We need the lower half of a generator's diesel tank, to hold about 9 L. Fuel must run by itself to an outlet on the control panel's side. Measure from the tank's centre, at the joint between its halves.

- The upper half opens 312 x 404, with 40 mm corners; the 404 runs toward the panel.
- The tank hangs on two rails, 420 apart inside, by M6 bolts at 260 x 444, over rubber strips.
- The outlet fitting has a 17.9 spigot and a 24 shoulder. It sits 115 toward the engine and 112 toward the panel.
- The control box's top is 107 below the joint, from 144 outward on the panel's side.
- Along the engine, a cover starts at 165 and the frame at 171 the other way.

The full tank carries 10.5 kg of fuel and stands outdoors on a vibrating machine. Plan for 3,000 a year.

Drawing suits a leak-tight pan at 3,000 a year: one 1 mm DC01 sheet has no seams below the joint except round the outlet. The pan is drawn over a die radius of about 8, since the model's 3 at the flange would tear so deep a draw. The flange is then restruck to 3, and the pan trimmed and pierced.

The floor falls 7 degrees toward the panel, from 55 deep to 101 at its lowest. That leaves about 6 mm above the control box; at 8 degrees the tank would touch it. Mean depth is about 80, so 0.30 x 0.39 x 0.08 m gives some 9 L. The 18 mm outlet hole is square to the slope. Floor beyond it lies up to 8 mm lower, so roughly 0.1 L stays behind.

Walls lean 5 degrees, upright corners have a 40 mm radius at the joint and the floor's edge 18, so that the sheet can flow into the die.

A flat flange runs all round for laser welding to the upper half. It is 8 wide on the long sides, about 5 of that beyond the bend, and 29 on the short ones, where it also takes the four bolts in 7 mm holes. A seam-welding wheel would need about 12 of flat on two 1 mm sheets, or the weld bursts out at the edge and leaks, and the cover leaves only 1 mm to widen into. A laser's weld, 1 to 2 wide, fits down the middle of the 5 and passes inside the bolts; the flanges must be clamped tight together for it.

The model, in CadQuery:

```python
"""Tank bottom."""

from math import cos, radians, sin, tan
import cadquery as cq

DECK_BOLT_Y = 222
DECK_HOLE = 7
TANK_BOLT_X = 130
TANK_SIZE = (312, 404, 40)
TANK_DOWN = 55
TANK_FALL, COCK_AT = 7, (-115, 114)  # the floor falls by this angle to the outlet
SKIN = 1
DRAFT = 5

TANK_FLANGE = (2 * TANK_BOLT_X + 68, 2 * DECK_BOLT_Y + 18, 12)
OUTLET_HOLE = 18
FALL_Y, FALL_Z = sin(radians(TANK_FALL)), cos(radians(TANK_FALL))
TANK_FLOOR = cq.Plane(
    origin=(0, -TANK_SIZE[1] / 2, -TANK_DOWN), xDir=(1, 0, 0), normal=(0, -FALL_Y, -FALL_Z)
)


def oblong(w, h, r):
    return cq.Sketch().rect(w, h).vertices().fillet(r)


def boss(size, depth, draft, inset=0, start=0):
    """A drafted block on XY; inset gives the same block that much smaller all round."""
    w, h, r = size
    sections = []
    for z in (start, depth - inset):
        side = inset / cos(radians(draft)) + z * tan(radians(draft))
        section = oblong(w - 2 * side, h - 2 * side, r - side)
        sections.append(section.moved(cq.Location((0, 0, z))))
    return cq.Workplane("XY").placeSketch(*sections).loft(ruled=True)


def on_flange(block, z, r):
    """The block standing on a wide slab whose top is at z, blended into it."""
    slab = cq.Workplane("XY", origin=(0, 0, z - 10)).rect(1000, 1000).extrude(10)
    foot = cq.selectors.BoxSelector((-300, -300, z - 0.5), (300, 300, z + 0.5), boundingbox=True)
    return block.union(slab).edges(foot).fillet(r)


def drawn(form, flange, die=3):
    """A deep-drawn shell with its flange on XY."""
    inside = on_flange(form(SKIN), 0, die + SKIN)
    outside = on_flange(form(0), SKIN, die)
    blank = cq.Workplane("XY", origin=(0, 0, -1)).placeSketch(flange).extrude(300)
    return outside.cut(inside).intersect(blank)


def tank_bottom_form(inset):
    """Upside down, as it is drawn."""
    floor = cq.Plane(
        origin=(0, -TANK_SIZE[1] / 2, TANK_DOWN), xDir=(1, 0, 0), normal=(0, -FALL_Y, FALL_Z)
    )
    above = cq.Workplane(floor).workplane(offset=-inset).rect(1200, 1200).extrude(300)
    block = boss(TANK_SIZE, 130, DRAFT, inset, -2).cut(above)
    return block.faces(">Z").edges().fillet(18 - inset)


shell = drawn(tank_bottom_form, oblong(*TANK_FLANGE)).rotate((0, 0, 0), (0, 1, 0), 180)

deck_holes = (
    cq.Workplane("XY", origin=(0, 0, -2))
    .rect(2 * TANK_BOLT_X, 2 * DECK_BOLT_Y, forConstruction=True)
    .vertices()
    .circle(DECK_HOLE / 2)
    .extrude(3)
)
outlet = (
    cq.Workplane(TANK_FLOOR)
    .workplane(offset=-2)
    .moveTo(COCK_AT[0], -(COCK_AT[1] + TANK_SIZE[1] / 2))
    .circle(OUTLET_HOLE / 2)
    .extrude(3)
)

result = shell.cut(deck_holes).cut(outlet)
```
